A robot's elbow needs one body, 150 a year, that holds two drives at right angles and a 5 kg wire feeder. From the elbow axis and the mid-plane: the elbow reducer seats 22 mm to the right on a 113 mm spigot with twelve M5 on 123 mm, and its motor 48 mm to the left on a 70 mm pilot with four M6 on 90 mm. Between the two sits a shaft seal, 47 mm across and 7 mm wide, and two M8 × 1 grease ports on 92 mm open beside the motor. The forearm's roll axis runs forward 135 mm higher; its reducer, 74 mm across and 25.5 mm deep, seats 70 mm ahead with twelve M3 on 84 mm, and a turning sleeve of 43 mm runs back from it to a belt case 50 mm behind, which is held by four M5, unevenly spaced on 90 mm round the roll axis. The feeder stands on top on four M6, 56 × 50 mm apart; the drive brings 600 N m, and two 16 mm stop pins 83 mm from the elbow axis take 7.2 kN each.

All of this rides at the end of the upper arm, so weight counts, and I choose A356, heat-treated to T6: it then yields at about 165 MPa, as cast at only about 85. At this volume a sand casting with cores gives both passages and the hollow between them in one piece.

The lower part is a barrel of 80 mm radius round the elbow reducer. Its reducer and motor seats are finished in line, because the input gear on the motor's shaft must run true in the reducer. Above it a cored passage of 64 mm leaves 10 mm all round the turning sleeve. The top is milled flat at 192 mm for the feeder.

The stop pins press into bores 36 mm deep. With the push about 14 mm outside the face, the pressure at the bore's mouth is near 80 MPa, which the aluminium bears; a shallow bore would not. One pin has a boss outside the barrel, the other a boss inside the hollow.

The part in build123d (millimetres):

```python
"""Elbow housing."""

import math
from bisect import bisect
from dataclasses import dataclass
from functools import cache
from itertools import accumulate
from build123d import *

ELBOW_RISE = 135  # J3 to the line of J4
LIMITS = {"J1": (-165, 165), "J2": (-75, 135), "J3": (-170, 83), "J4": (-180, 180), "J5": (-130, 130), "J6": (-360, 360)}
WORLD = Location()
FRONT, BACK, LEFT, RIGHT, UP, DOWN = (1, 0, 0), (-1, 0, 0), (0, 1, 0), (0, -1, 0), (0, 0, 1), (0, 0, -1)
FLIP = Rot(180, 0, 0)
PITCH = {3: 0.5, 4: 0.7, 5: 0.8, 6: 1, 8: 1.25, 10: 1.5, 12: 1.75, 16: 2}
LEAD_IN = 0.5
POINT, JIG_POINT = 140, 118  # drill points
DRAFT = 2


def facing(at, way):
    """A place whose z looks out of the metal."""
    return Plane(at, x_dir=LEFT if way[0] else FRONT, z_dir=way).location


def circle_of(place, diameter, count, start=0):
    return [place * Pos(diameter / 2 * math.cos(a), diameter / 2 * math.sin(a)) for a in (math.radians(start + 360 * k / count) for k in range(count))]


def grid_of(place, xs, ys):
    return [place * Pos(x, y) for x in xs for y in ys]


def polar(radius, angle):
    return radius * math.cos(math.radians(angle)), radius * math.sin(math.radians(angle))


def turned(profile, radius=0):
    """A half section (r, z) revolved about z; a point's third value is the radius that rounds its corner."""
    with BuildPart(mode=Mode.PRIVATE) as piece:
        with BuildSketch(Plane.XZ) as half:
            Polygon(*[p[:2] for p in profile], align=None)
            for r, z, size in (p for p in profile if len(p) == 3):
                fillet(half.vertices().sort_by_distance((r, z, 0))[0], size)
        revolve(axis=Axis.Z)
    return piece.part


def thread(male, d, pitch, start, end):
    return {"male": male, "d": d, "pitch": pitch, "from": [round(v, 3) for v in start], "to": [round(v, 3) for v in end]}


@dataclass(frozen=True)
class Holes:
    """Drilled holes. pitch: tapped to depth; sink: (diameter, depth) of a counterbore; above: raw metal over the face."""
    at: list
    d: float
    depth: float
    through: bool = False
    pitch: float = 0
    sink: tuple = ()
    above: float = 0
    reamed: bool = False
    point: float = POINT

    @property
    def drill(self):
        return round(self.d - self.pitch + 0.01, 1)

    @property
    def drilled(self):
        return self.depth + (0 if self.through else 3 * self.pitch + self.reamed)

    def cutters(self):
        r, core, top = self.d / 2, (self.d if self.reamed else self.drill) / 2, self.above + 0.2
        mouth = [(self.sink[0] / 2, top), (self.sink[0] / 2, -self.sink[1]), (r, -self.sink[1])] if self.sink else [(r, top)]
        if self.through:
            end = [(r, -self.depth - 0.5), (0, -self.depth - 0.5)]
        else:
            end = [(r, -self.depth), (core, -self.depth)] * bool(self.pitch) + [(core, -self.drilled), (0, -self.drilled - core / math.tan(math.radians(self.point / 2)))]
        hole = turned([(0, top), *mouth, *end])
        return [place * hole for place in self.at]

    def screws(self, grip=0, link=WORLD):
        """Where the screws' heads bear."""
        return [link * place * Pos(0, 0, grip - (self.sink[1] if self.sink else 0)) for place in self.at]

    def threads(self):
        return [thread(False, self.d, self.pitch, p.position, (p * Pos(0, 0, -self.depth)).position) for p in self.at]


def tapped(at, d, depth, **more):
    return Holes(at, d, depth, pitch=PITCH[d], **more)


@dataclass(frozen=True)
class Seat:
    """A round face or bore. fit: a close bore with a lead-in; above: raw metal over the face; cored: the hole that is there already."""
    at: Location
    d: float
    depth: float = 0
    above: float = 0
    fit: bool = False
    cored: float = 0

    def cutters(self):
        r, top = self.d / 2, self.above + 0.2
        mouth = [(r, top), (r, 0)] * bool(self.above and self.fit) + ([(r + LEAD_IN, 0), (r, -LEAD_IN)] if self.fit else [(r, top)])
        if self.fit and not self.above:
            mouth = [(r + LEAD_IN + top, top), (r, -LEAD_IN)]
        return [self.at * turned([(0, top), *mouth, (r, -self.depth), (0, -self.depth)])]


@dataclass(frozen=True)
class Pocket:
    """A milled flat or pocket with round corners."""
    at: Location
    length: float
    width: float
    depth: float = 0
    above: float = 0
    radius: float = 9

    def cutters(self):
        with BuildPart(mode=Mode.PRIVATE) as room:
            with BuildSketch(Plane.XY.offset(-self.depth)):
                RectangleRounded(self.length, self.width, self.radius)
            extrude(amount=self.depth + self.above + 0.2)
        return [self.at * room.part]


def zero_marks(*places):
    """Drilled spots, one on each side of a joint, that lie in line at its zero. They tell which turn of the motor the encoder counts from"""
    return Holes(list(places), 3, 1, above=2, point=JIG_POINT)


def machine(*features):
    """Cuts faces, seats and holes into the piece that is being built."""
    for feature in features:
        add(feature.cutters(), mode=Mode.SUBTRACT)


def section(x, y0, y1, z0, z1, n, mid, slope, side):
    """The outline across x: y0 to y1 wide at height mid, z0 to z1 high. n: 2 an ellipse, 6 nearly square. Both halves lean in by slope."""
    y, half, edges = (y0 + y1) / 2, (y1 - y0) / 2, []
    for high in (z1 - mid, z0 - mid):
        lean = min(slope * abs(high), 0.6 * half)
        turns = [k * math.pi / 400 for k in range(401)]
        rise = [abs(math.sin(t)) ** (2 / n) if 0 < k < 400 else 0 for k, t in enumerate(turns)]
        fine = [Vector(x, y + (half - lean * r) * math.copysign(abs(math.cos(t)) ** (2 / n), math.cos(t)), mid + high * r) for t, r in zip(turns, rise)]
        run = [0, *accumulate((b - a).length for a, b in zip(fine, fine[1:]))]
        spots = [(bisect(run, s := run[-1] * k / 12) - 1, s) for k in range(1, 12)]
        points = [fine[0], *(fine[i] + (fine[i + 1] - fine[i]) * ((s - run[i]) / (run[i + 1] - run[i])) for i, s in spots), fine[-1]]
        ways = [Vector(0, -lean, way * high).normalized() * (run[-1] / 12) for way in (1, -1)]
        edges.append(Edge.make_spline(points, ways, parameters=list(range(13)), scale=False))
    return Wire([edges[side < 0], Edge.make_line((x, y0, mid), (x, y1, mid))] if side else edges)


def rounded(row, depth, how):
    """Rows that close an end over depth: a "dome", a barrel about "y" or "z", or "flat" with an edge of that radius."""
    x, y0, y1, z0, z1, n, mid = row
    y, out = (y0 + y1) / 2, []
    for f in (0.12, 0.2, 0.3, 0.4, 0.5, 0.6, 0.7, 0.8, 0.87, 0.93, 0.97, 0.99, 1):
        fy, fz = {"dome": (f, f), "y": (1, f), "z": (f, 1 - (1 - f) ** 4 * 1.3), "flat": (1, 1)}[how]
        edge = abs(depth) * (1 - f) * (how == "flat")
        out.append((x + depth * (1 - math.sqrt(1 - f * f)), y + (y0 - y) * fy + edge, y + (y1 - y) * fy - edge, mid + (z0 - mid) * fz + edge, mid + (z1 - mid) * fz - edge, n, mid))
    return out


def even(rows):
    """Rows at even steps, on curves that pass through the given ones and never overshoot them."""
    steps = [math.hypot(b[0] - a[0], max(abs(v - u) for u, v in zip(a[1:5], b[1:5]))) for a, b in zip(rows, rows[1:])]
    rates = [[(v - u) / h for u, v in zip(a, b)] for a, b, h in zip(rows, rows[1:], steps)]
    slopes = [rates[0], *([2 * p * q / (p + q) if p * q > 0 else 0 for p, q in zip(a, b)] for a, b in zip(rates, rates[1:])), rates[-1]]
    out, count = [], min(max(round(sum(steps) / 15), 20), 40)
    for i in range(count):
        s, k = i * sum(steps) / (count - 1), 0
        while k < len(steps) - 1 and s > steps[k]:
            s, k = s - steps[k], k + 1
        t, h = s / steps[k], steps[k]
        out.append([(1 + 2 * t) * (1 - t) ** 2 * a + t * (1 - t) ** 2 * h * p + t * t * (3 - 2 * t) * b + t * t * (t - 1) * h * q for a, b, p, q in zip(rows[k], rows[k + 1], slopes[k], slopes[k + 1])])
    return out


def lofted(rows, start=None, end=None, side=0, mid=0, at=Plane.XY):
    """A smooth solid along x through rows (x, y0, y1, z0, z1, n), with draft from the parting at z = mid. start, end: (depth, how) closes that end."""
    rows = [(*row, mid) for row in rows]
    for way, how in ((1, start), (-1, end)):
        first, rest = (rows[0], rows[1:]) if way > 0 else (rows[-1], rows[-2::-1])
        rows = ((rounded(first, way * how[0], how[1]) if how else [first]) + rest)[::way]
    rows = even(rows)
    near = [(rows[max(k - 1, 0)], rows[min(k + 1, len(rows) - 1)]) for k in range(len(rows))]
    steep = [min(math.hypot(1, max(abs(b[1] - a[1]), abs(b[2] - a[2])) / (b[0] - a[0])), 4) for a, b in near]
    return Solid.make_loft([at * section(*row, math.tan(math.radians(DRAFT)) * s, side) for row, s in zip(rows, steep)])


UPRIGHT_PARTED_ACROSS = Plane(origin=(0, 0, 0), x_dir=UP, z_dir=LEFT)  # rows: z, x0, x1, y0, y1


@dataclass(frozen=True)
class Servo:
    name: str
    side: float
    flange: float
    pilot: float
    pilot_l: float
    circle: float
    screw: int
    screws: int
    shaft: float
    shaft_l: float
    key: float
    stator_l: float
    brake_l: float
    length: float
    plug: float
    grams: int

    def bolts(self, place):
        return circle_of(place, self.circle, self.screws, 45)

    @property
    def end_thread(self):
        return tapped([Pos(0, 0, self.shaft_l)], 6, 14)

    @property
    def power_plug(self):
        """Where the lead leaves the plug, toward the tail."""
        return Pos(0, 0.47 * self.side + 0.7 * self.plug, -self.stator_l - 2.2 * self.plug)

    @property
    def encoder_plug(self):
        return Pos(0, 0.14 * self.side, -self.length - 0.6 * self.plug)

    @property
    def flat_plugs(self):
        """Where the power lead and the encoder's leave, toward the flange."""
        return [Pos(-0.47 * self.side - FLAT_PLUG[0] / 4, 0, z) for z in (FLAT_PLUG[2] + 2 - self.stator_l, -self.brake_l - 1)]


FLAT_PLUG = (16, 10, 12)
MID_SERVO = Servo("AC servo motor 1 kW 220 V, 3.2 N m, 80 flange, 24 V brake, 23-bit absolute encoder", 80, 8, 70, 3, 90, 6, 4, 19, 35, 6, 90, 116, 140, 16, 3400)


@dataclass(frozen=True)
class Cycloid:
    name: str
    ratio: int
    servo: Servo
    outside: float
    spigot: float
    length: float
    flange: tuple
    circle: float
    screw: int
    output: float
    output_circle: float
    output_screw: int
    seal: tuple
    motor_z: float
    gear_l: float
    plug_circle: float
    grams: tuple

    def case_bolts(self, place):
        return circle_of(place, self.circle, 12, 15)

    def output_bolts(self, place):
        return circle_of(place, self.output_circle, 9)

    @property
    def output_threads(self):
        return tapped(self.output_bolts(facing((0, 0, 0), DOWN)), self.output_screw, 20)

    @property
    def case_ring(self):
        return self.spigot - 3, 2

    @property
    def output_ring(self):
        """It lies inside the circle of screws."""
        return self.output_circle - 22, 2


SMALL_RV = Cycloid("RV cycloidal reducer size 25, 81 to 1, 245 N m, with its main bearings and input gear", 81, MID_SERVO, 133, 113, 62, (22, 40), 123, 5, 94, 62, 8, (30, 47, 7), 110, 93, 92, (1500, 2200, 240))


def reducer_seat(g, place, room):
    """What a housing offers an RV reducer at place (its output face), in two lists: from the reducer's side, and from the motor's."""
    m = g.servo
    face, motor = place * Pos(0, 0, g.flange[1]) * FLIP, place * Pos(0, 0, g.motor_z)
    floor = face * Pos(0, 0, -room)
    wall = g.motor_z - g.flange[1] - room
    return ([Seat(face, g.spigot, g.length - g.flange[1] + 3, fit=True, cored=0), Seat(floor, g.seal[1], g.seal[2] + 1, fit=True), Seat(floor * Pos(0, 0, -g.seal[2] - 1), g.seal[0] + 5, wall - g.seal[2]),
             tapped(g.case_bolts(face), g.screw, g.screw + 9)],
            [Seat(motor, m.pilot, m.pilot_l + 1, fit=True), tapped(m.bolts(motor), m.screw, 12 if m.screw > 6 else 14), Holes(circle_of(motor, g.plug_circle, 2), 8, 10, pitch=1),
             Holes(circle_of(motor, g.plug_circle, 2), 7, wall, through=True)])


STOCK = 3


@dataclass(frozen=True)
class Stop:
    """A lug that is cast on the upper arm meets a cushioned pin beyond each end of the controller's range."""
    radius: float
    pin: float
    depth: float
    sleeve: tuple  # bore, outside, length; it is stretched onto the pin
    lug: tuple  # along its way, across it, and to its tip
    gap: float  # from the lug's tip to the face that carries the pins
    tight: float  # off the pins' holes

    @property
    def margin(self):
        return math.degrees(math.asin((self.lug[0] + self.sleeve[1]) / 2 / self.radius)) + 2.5

    @property
    def pin_l(self):
        return self.depth + self.sleeve[2]

    def holes(self, places):
        return Holes(places, self.pin - self.tight, self.depth, reamed=True)


J3_STOP = Stop(83, 16, 36, (15.5, 30, 24), (28, 24, 38), 4, 0.03)
J3_OUTPUT_Y = -62
BARREL_R = 80
ELBOW_TOP = 192
ELBOW_ROWS = [(-BARREL_R, -BARREL_R, BARREL_R, -27, 52, 6), (30, -78, 81, -27, 56, 6), (70, -63, 79, -31, 64, 6), (105, -55, 75, -50, 72, 6), (135, -55, 75, -56, 76, 6), (ELBOW_TOP + 2 * STOCK, -55, 75, -56, 78, 6)]
ELBOW_ROOM_ROWS = [(64, -46, 62, 4, 55, 4), (85, -42, 58, 3, 59, 4), (110, -30, 44, 3, 63, 4), (168, -28, 36, 3, 65, 4)]
ROLL_SEAT_X, CASE_X = 70, -50
ROLL_CORE_D = 64
J3_REDUCER = facing((0, J3_OUTPUT_Y, 0), LEFT)
J3_FACE_Y, J3_MOTOR_Y = J3_OUTPUT_Y + SMALL_RV.flange[1], J3_OUTPUT_Y + SMALL_RV.motor_z
SMALL_RV_ROOM = 48
J3_STOPS = [Pos(x, 0, z) for x, z in (polar(J3_STOP.radius, LIMITS["J3"][1] - 90 + J3_STOP.margin), polar(J3_STOP.radius, LIMITS["J3"][0] - 90 - J3_STOP.margin))]
ROOT_R = 63  # of the forearm's flange and its hub
ROLL_CIRCLE = 84
ROLL_BODY = 74
ROLL_DEPTH = 25.5
ROLL_SEAT = facing((ROLL_SEAT_X, 0, ELBOW_RISE), FRONT)
CASE_FACE = facing((CASE_X, 0, ELBOW_RISE), BACK)
CASE_BOLTS = [Pos(*polar(45, a)) for a in (100, 157, 203, 260)]
FEEDER_BOLTS = grid_of(WORLD, (-18, 38), (-14, 36))
J3_SEAT, J3_MOTOR_SEAT = reducer_seat(SMALL_RV, J3_REDUCER, SMALL_RV_ROOM)
J3_STOP_HOLES = J3_STOP.holes([at * facing((0, J3_FACE_Y, 0), RIGHT) for at in J3_STOPS])
ELBOW_MARKS = zero_marks(facing((0, J3_FACE_Y + 8, 1 - BARREL_R), DOWN), facing((ROLL_SEAT_X - 6, -53, ELBOW_RISE), RIGHT))
ROLL_THREADS = tapped(circle_of(ROLL_SEAT, ROLL_CIRCLE, 12), 3, 9)
CASE_THREADS = tapped([CASE_FACE * at for at in CASE_BOLTS], 5, 12)
FEEDER_THREADS = tapped([Pos(0, 0, ELBOW_TOP) * at for at in FEEDER_BOLTS], 6, 13)
ELBOW_CUTS = [
    Seat(facing((0, J3_FACE_Y, 0), RIGHT), 2 * J3_STOP.radius + 28, above=28), *[Seat(at, J3_STOP.sleeve[1] + 3, above=28) for at in J3_STOP_HOLES.at],
    J3_SEAT[0], Seat(facing((0, J3_FACE_Y, 0), RIGHT), 102, SMALL_RV_ROOM), *J3_SEAT[1:], J3_STOP_HOLES,
    Seat(facing((0, J3_MOTOR_Y, 0), LEFT), 114, above=16), *J3_MOTOR_SEAT,
    Seat(ROLL_SEAT, 2 * ROOT_R + 6, above=13, cored=ROLL_CORE_D - 4), Seat(ROLL_SEAT, ROLL_BODY, ROLL_DEPTH + 2, fit=True, cored=ROLL_CORE_D - 2), ROLL_THREADS,
    Pocket(CASE_FACE * Pos(12, -10), 170, 132, above=12), CASE_THREADS,
    Pocket(Pos(10, 10, ELBOW_TOP), 140, 140, above=STOCK + 2), FEEDER_THREADS]


@cache
def elbow_outside():
    with BuildPart() as elbow:
        add(lofted(ELBOW_ROWS, start=(BARREL_R, "z"), end=(24, "flat"), at=UPRIGHT_PARTED_ACROSS))
        add(Pos(0, 0, ELBOW_RISE) * facing((0, 0, 0), FRONT) * turned([(0, CASE_X - 9), (53, CASE_X - 6), (53, ROLL_SEAT_X + 6), (0, ROLL_SEAT_X + 9)]))
        add(J3_STOPS[0] * facing((0, 0, 0), LEFT) * turned([(0, J3_FACE_Y - STOCK), (15, J3_FACE_Y - STOCK), (16, 0), (15, 24, 8), (0, 24)]))  # boss of a stop pin
        for side in (1, -1):  # draft of the top
            split(bisect_by=Plane((0, 0, ELBOW_TOP + STOCK + 1.2), z_dir=(0, side * 0.025, 1)), keep=Keep.BOTTOM)
    return elbow.part


@cache
def elbow_rooms():
    """The passage of J4 with the hollow under it, and the pocket of the J3 reducer."""
    r, floor = ROLL_CORE_D / 2, SMALL_RV.flange[1] + SMALL_RV_ROOM - STOCK
    with BuildPart() as room:
        add(lofted(ELBOW_ROOM_ROWS, start=(14, "flat"), end=(14, "flat"), mid=30, at=UPRIGHT_PARTED_ACROSS))
        add(J3_STOPS[1] * facing((0, 0, 0), LEFT) * turned([(0, -5), (15, -5), (14, 23, 8), (0, 23)]), mode=Mode.SUBTRACT)  # boss of the other stop pin
        add(facing((0, 0, ELBOW_RISE), FRONT) * turned([(0, CASE_X - 45), (r, CASE_X - 45), (r, CASE_X + 18, 4), (r + 6, CASE_X + 26, 4), (r + 6, ROLL_SEAT_X - 42, 4), (r, ROLL_SEAT_X - 34, 4), (r, ROLL_SEAT_X + 45), (0, ROLL_SEAT_X + 45)]))
    return room.part, J3_REDUCER * turned([(0, 0), (50, 0), (47, floor, 5), (0, floor)])


@cache
def make_elbow_housing():
    with BuildPart() as elbow:
        add(elbow_outside())
        add(elbow_rooms(), mode=Mode.SUBTRACT)
        machine(*ELBOW_CUTS, ELBOW_MARKS)
    return elbow.part


result = make_elbow_housing()
```
